Housing of a four-jaw air gripper; 1,000 a year. Datum: centre of the rear face, z forward, sizes in mm.
- Wrist: spigot 34 x 1.8; dowels 3 at (±23, 0); M4 screws from the front at (19, -12.5) and (-19, 12.5), M5 from behind on the other diagonal.
- Piston for bore 32: rear face z 7.5, front 19.5; front hollow 17.6 across, floor z 15.2. It travels 4.8 forward and must stop there.
- Rod 9.94, with seal 10 x 13 x 2.1. Its cross-shaped head, 27 over arms 13.2 wide, rests at z 28 and rises to 39.3.
- Four jaws on x and y, underside z 30.5: foot 14 x 6, neck 8, sliding 4 outward.
- Rear cap 33.9 x 3.5 with O-ring, circlip 34 x 1.5.
- Cover 31.8 x 1.2, two M2 screws.
- Fingers sweep at z 41.5.
- Two M5 fittings; two switches needing grooves 6.4 x 4 behind 5.8 mouths.
- Air 6 bar; 73 N per jaw, 30 above z 44.

Sliding steel, air pressure and two long switch grooves point to extruded 6061-T6, hard anodised for wear. The extrusion brings the grooves; turning from both ends makes the outside, the cylinder and the round seats, and three milling set-ups the rest.

The cylinder and the head's pocket are parted by a wall 2.8 mm thick. A boss 17 mm across reaches back from it to z 20, enters the piston's hollow and stops it after 4.8 mm. The boss holds the rod seal, and above that the rod runs in a reamed guide 3.9 mm long. Anodising closes the 10 mm bore by 0.03, leaving 0.03 of play on the rod.

Two crossed T-slots guide the jaws with 0.08 mm of play before coating. The pocket is a cross 13.6 mm wide, so its flanks keep the head from turning, and the four lugs left between the slots offer metal for the cover's screws. The top at z 41 clears the fingers by 0.5 mm. Each port reaches the bore through a 1 mm drilling.

CAD program (build123d, mm):

```python
"""Body."""

import math
from build123d import *

JAW_ANGLES = (0, 90, 180, 270)
M2 = (2, 0.4, 1.6)
M5 = (5, 0.8, 4.2)
DRILL_POINT = 140
BREAK = 0.2  # broken edges
LEAD = 0.4  # lead-in chamfers
SEAL_LEAD = 0.7  # length of the 30 degree lead-ins that seals pass
BODY_D, BODY_H = 56, 41
BEVEL_W, BEVEL_H = 2.5, 0.7
GROOVE_ANGLES = (270 - 34, 270 + 34)  # switch grooves, to each side of the front jaw
GROOVE_FLOOR, GROOVE_W, GROOVE_DEPTH, GROOVE_MOUTH = 20.3, 6.4, 4, 5.8
GROOVE_R = 0.4  # the extrusion die's corners
MOUNT_X, MOUNT_Y = 19, 12.5  # wrist pattern 38 x 25: M4 screws through one diagonal, M5 threads on the other
MOUNT_HOLES = ((MOUNT_X, -MOUNT_Y), (-MOUNT_X, MOUNT_Y))
MOUNT_HOLE_D, RECESS_W, RECESS_DEPTH, RECESS_R = 4.5, 8, 9, 0.5
RECESS_ANGLE = -math.degrees(math.atan2(MOUNT_Y, MOUNT_X))
MOUNT_THREADS = ((MOUNT_X, MOUNT_Y), (-MOUNT_X, -MOUNT_Y))
MOUNT_TAPPED, MOUNT_DRILLED = 10, 13
PIN_X, PIN_D, PIN_DEPTH, PIN_SLOT_L, PIN_LEAD = 23, 3, 3, 4, 0.3  # hole and slot 3 H9 for the wrist's dowels
PORT_ZS = (8, 24)  # M5 air ports: the rear one opens, the front one closes
PORT_FACE_D, PORT_FACE_Y = 10, 27.2  # spot faces for the gaskets of M5 fittings up to 8 across flats
PORT_TAPPED, PORT_DRILLED, ORIFICE_D = 6, 8, 1
BORE_D = 32  # H7
SPIGOT_D, SPIGOT_DEPTH = 34, 2  # centring recess 34 H9 for the wrist, which runs on as the cap's seat
CAP_STEP_Z = 7.2
CLIP_GROOVE_D, CLIP_GROOVE_W = 35.7, 1.6  # to DIN 472
CLIP_LEAD = 0.5  # lead-in that takes the cap's gasket over the groove's inner edge
BOSS_D, BOSS_Z, FLOOR_Z, WALL_Z = 17, 20, 25.2, 28  # seal boss and dividing wall
WELL_D, WELL_R = 31.7, 0.5  # the milled well round the boss stays inside the finished bore
ROD_BORE_D, ROD_LEAD = 10, 0.5  # rod guide, reamed H7; the anodising closes it by 0.03
GLAND_D, GLAND_Z, GLAND_W = 13, 21, 2.6  # rod seal's groove
GLAND_LIP_D = 10.4  # the lip below the seal stands clear of the rod
POCKET_D, POCKET_L, POCKET_W, POCKET_R = 22, 29, 13.6, 3.3  # cross-shaped cam pocket, whose flanks clock the cam
POCKET_LEAD_R = 1  # the lead-ins on those flanks run out in this radius
GUIDE_Z = 30.5  # underside of the jaws
GUIDE_PLAY = 0.08  # at neck and foot; the anodising takes 0.03 of it; greased
GUIDE_W = 14.8
GUIDE_CHAMFER = 0.3  # under the lips, clear of the jaw's ground corner
PAD_W = 8
JAW_H = 13.5
FOOT_H = 6
COVER_SEAT_D = 32.2
COVER_T = 1.2
SCREW_CIRCLE_D, SCREW_ANGLE = 26, -45
SCREW_TAPPED = 5
SCREW_DRILLED = 6.5
UP = (Align.CENTER, Align.CENTER, Align.MIN)
DOWN = (Align.CENTER, Align.CENTER, Align.MAX)
SEAL_LEAD_R, CLIP_LEAD_R = (length * math.tan(math.radians(30)) for length in (SEAL_LEAD, CLIP_LEAD))


def polar(r, angle):
    return r * math.cos(math.radians(angle)), r * math.sin(math.radians(angle))


SCREWS = [polar(SCREW_CIRCLE_D / 2, SCREW_ANGLE + half) for half in (0, 180)]


def point_depth(d):
    return d / 2 / math.tan(math.radians(DRILL_POINT / 2))


def tapped_hole(thread, tapped, drilled):
    """A blind tapped hole down from z = 0: chamfered mouth, thread at its major diameter, tap drill and point."""
    major, core = thread[0] / 2, thread[2] / 2
    with BuildPart() as hole:
        with BuildSketch(Plane.XZ):
            Polygon((0, 0), (0, -drilled - point_depth(2 * core)), (core, -drilled), (core, -tapped), (major, -tapped), (major, -BREAK), (major + BREAK, 0), align=None)
        revolve(axis=Axis.Z)
    return hole.part


def groove_outline():
    """One side of a switch groove along +x, from its floor out through the wall."""
    lip = GROOVE_FLOOR + GROOVE_DEPTH
    return [(GROOVE_FLOOR, GROOVE_W / 2), (lip, GROOVE_W / 2), (lip + (GROOVE_W - GROOVE_MOUTH) / 2, GROOVE_MOUTH / 2), (BODY_D / 2 + 1, GROOVE_MOUTH / 2)]


def recess_outline():
    """One side of a mounting recess about its screw, open toward +x; the edge at the body's wall is broken."""
    half = RECESS_W / 2
    edge = math.sqrt((BODY_D / 2) ** 2 - half**2) - math.hypot(MOUNT_X, MOUNT_Y) - LEAD
    return [(0, half), (edge, half), (edge + half, RECESS_W)]


def mounting_recess():
    """The room for a mounting screw's head, down from z = 0."""
    side = recess_outline()
    with BuildPart() as recess:
        with BuildSketch():
            with BuildLine():
                Polyline(*side, *[(x, -y) for x, y in side[::-1]])
                CenterArc((0, 0), RECESS_W / 2, 90, 180)
            make_face()
        extrude(amount=RECESS_DEPTH, dir=(0, 0, -1))
        fillet(recess.edges().group_by(Axis.Z)[0].sort_by(Axis.X)[:-1], RECESS_R)
        with BuildSketch():  # chamfered rim
            with Locations((RECESS_W, 0)):
                SlotCenterToCenter(2 * RECESS_W, RECESS_W + 2 * LEAD)
        extrude(amount=-2 * LEAD, taper=45)
    return recess.part


r, bore, spigot, rod, lip = BODY_D / 2, BORE_D / 2, SPIGOT_D / 2, ROD_BORE_D / 2, GLAND_LIP_D / 2
seat_z = BODY_H - COVER_T
mount_thread = tapped_hole(M5, MOUNT_TAPPED, MOUNT_DRILLED)
port_thread = tapped_hole(M5, PORT_TAPPED, PORT_DRILLED)
screw_thread = tapped_hole(M2, SCREW_TAPPED, SCREW_DRILLED)
recess = mounting_recess()
with BuildPart() as body:
    with BuildSketch(Plane.XZ) as section:  # turned section: outside, cover seat, rod bore, boss, cylinder, cap seat
        Polygon((spigot + SEAL_LEAD_R, 0), (r - BREAK, 0), (r, BREAK), (r, BODY_H - BEVEL_H), (r - BEVEL_W, BODY_H),
                (COVER_SEAT_D / 2 + BREAK, BODY_H), (COVER_SEAT_D / 2, BODY_H - BREAK), (COVER_SEAT_D / 2, seat_z), (POCKET_D / 2, seat_z), (POCKET_D / 2, WALL_Z),
                (rod + ROD_LEAD, WALL_Z), (rod, WALL_Z - ROD_LEAD), (rod, GLAND_Z + GLAND_W), (lip, GLAND_Z), (lip, BOSS_Z + BREAK), (lip + BREAK, BOSS_Z),
                (BOSS_D / 2 - LEAD, BOSS_Z), (BOSS_D / 2, BOSS_Z + LEAD), (BOSS_D / 2, FLOOR_Z), (WELL_D / 2, FLOOR_Z), (WELL_D / 2, BOSS_Z), (bore, BOSS_Z),
                (bore, CAP_STEP_Z + SEAL_LEAD), (bore + SEAL_LEAD_R, CAP_STEP_Z), (spigot, CAP_STEP_Z), (spigot, SEAL_LEAD), align=None)
        fillet(section.vertices().filter_by(lambda corner: math.isclose(corner.Y, FLOOR_Z)), WELL_R)
    revolve(axis=Axis.Z)
    with Locations((0, 0, SPIGOT_DEPTH)):  # circlip groove
        Cylinder(CLIP_GROOVE_D / 2, CLIP_GROOVE_W, align=UP, mode=Mode.SUBTRACT)
        with Locations((0, 0, CLIP_GROOVE_W)):
            Cone(spigot + CLIP_LEAD_R, spigot, CLIP_LEAD, align=UP, mode=Mode.SUBTRACT)
    with Locations((0, 0, GLAND_Z)):  # rod seal groove
        Cylinder(GLAND_D / 2, GLAND_W, align=UP, mode=Mode.SUBTRACT)

    with BuildSketch(mode=Mode.PRIVATE) as groove:  # switch grooves
        side = groove_outline()
        Polygon(*[(x, -y) for x, y in side], *side[::-1], align=None)
        fillet(groove.vertices().group_by(Axis.X)[0], GROOVE_R)
    with BuildSketch():
        for angle in GROOVE_ANGLES:
            add(groove.sketch, rotation=angle)
    extrude(amount=BODY_H, mode=Mode.SUBTRACT)

    with BuildSketch(Plane.XY.offset(WALL_Z)):  # cam pocket
        for angle in JAW_ANGLES[:2]:
            RectangleRounded(POCKET_L, POCKET_W, POCKET_R, rotation=angle)
    extrude(amount=BODY_H - WALL_Z, mode=Mode.SUBTRACT)
    for angle in JAW_ANGLES[:2]:  # lead-ins on the flanks that clock the cam
        with BuildSketch(Plane.XY.offset(seat_z)):
            RectangleRounded(POCKET_L - 2 * POCKET_R + 2 * POCKET_LEAD_R, POCKET_W + 2 * LEAD, POCKET_LEAD_R, rotation=angle)
        extrude(amount=-2 * LEAD, taper=45, mode=Mode.SUBTRACT)
    for plane in (Plane.YZ, Plane.XZ):  # two crossed T-slots guide the jaws
        with BuildSketch(plane):
            with Locations((0, GUIDE_Z - GUIDE_PLAY / 2)):
                Rectangle(GUIDE_W, FOOT_H + GUIDE_PLAY, align=(Align.CENTER, Align.MIN))
                Rectangle(PAD_W + GUIDE_PLAY, JAW_H, align=(Align.CENTER, Align.MIN))
                with Locations((0, FOOT_H + GUIDE_PLAY)):
                    RegularPolygon((PAD_W + GUIDE_PLAY) / 2 + GUIDE_CHAMFER, 4)
        extrude(amount=r, both=True, mode=Mode.SUBTRACT)

    for (x, y), half in zip(MOUNT_HOLES, (0, 180)):  # mounting from the jaw side
        with Locations(Location((x, y, BODY_H), RECESS_ANGLE + half)):
            add(recess, mode=Mode.SUBTRACT)
            with Locations((0, 0, -RECESS_DEPTH)):
                CounterSinkHole(MOUNT_HOLE_D / 2, MOUNT_HOLE_D / 2 + BREAK, counter_sink_angle=90)
    with Locations(*[(x, y, seat_z) for x, y in SCREWS]):
        add(screw_thread, mode=Mode.SUBTRACT)

    with Locations(*[Location((x, y, 0), (180, 0, 0)) for x, y in MOUNT_THREADS]):  # mounting from the rear
        add(mount_thread, mode=Mode.SUBTRACT)
    with BuildSketch():
        with Locations((PIN_X, 0)):
            Circle(PIN_D / 2)
        with Locations((-PIN_X, 0)):
            SlotOverall(PIN_SLOT_L, PIN_D)
    extrude(amount=PIN_DEPTH, mode=Mode.SUBTRACT)
    chamfer(body.edges(Select.LAST).group_by(Axis.Z)[0], PIN_LEAD)

    with Locations(*[Location((0, PORT_FACE_Y, z), (-90, 0, 0)) for z in PORT_ZS]):  # air ports
        Cylinder(PORT_FACE_D / 2, r - PORT_FACE_Y + 1, align=UP, mode=Mode.SUBTRACT)
        add(port_thread, mode=Mode.SUBTRACT)
        Cylinder(ORIFICE_D / 2, PORT_FACE_Y - bore + 1, align=DOWN, mode=Mode.SUBTRACT)

result = body.part
```
